The base of a welding table is made of 63.5 mm square tubes that meet at right angles. Each joint needs an end piece on one tube that bolts to the side of the next.
- One face takes the end of its own tube, centred. The other lies on the flat side of the next tube.
- Two M10 screws, 47.5 mm either side of the tube's axis, come through the next tube. Each runs in a sleeve, 16 mm outside and 11 mm inside, that presses on this part.
- Nuts on 20 mm washers sit beside its own tube.
- Where the two screws lie level with each other, a shelf rests on the tubes, so nothing may stand proud of their upper faces.
- The joint must resist 0.29 kNm in the plane of the two screws.
- 2,400 a year, all alike.

With one screw on each side of the tube, the joint resists bending as a couple: 0.29 kNm / 95 mm = 3.1 kN in a screw. That force acts 15.75 mm from the tube's face. Across a plate 63.5 mm wide and 9.53 mm thick it gives about 50 MPa. At half the thickness it would be about 200 MPa, too close to the yield of S235.

The plate is 127 mm long, which leaves 16 mm beyond each screw's centre. Between washer and tube there remain 5.7 mm for the weld fillet. The width equals the tube's, so the shelf still lies flat, as long as no weld bead crosses the flush edges. The tube is therefore welded only along the two sides that face the screws. There each fillet carries 0.29 kNm / 63.5 mm = 4.6 kN, about 30 MPa at 50 mm length and 3 mm throat.

The holes are 11 mm. That clears an M10 screw and still gives the 16 mm sleeve a face to press on.

It is a laser-cut S235 blank with two holes and 2 mm corners, tumbled, welded to its tube and powder-coated.

The part in CadQuery (millimetres):

```python
"""Flange."""

import cadquery as cq

PLATE = 9.53
TUBE = 63.5
CLEAR = {8: 9, 10: 11, 12: 13.5}  # clearance holes
FLANGE_L = 127
FLANGE_BOLTS = 95
length = FLANGE_L
width = TUBE
thickness = PLATE
bolt = 10

result = (
    cq.Workplane("XY")
    .box(length, width, thickness, centered=(True, True, False))
    .edges("|Z")
    .fillet(2)
    .faces(">Z")
    .workplane(origin=(0, 0, thickness))
    .pushPoints([(-FLANGE_BOLTS / 2, 0), (FLANGE_BOLTS / 2, 0)])
    .hole(CLEAR[bolt])
)
```
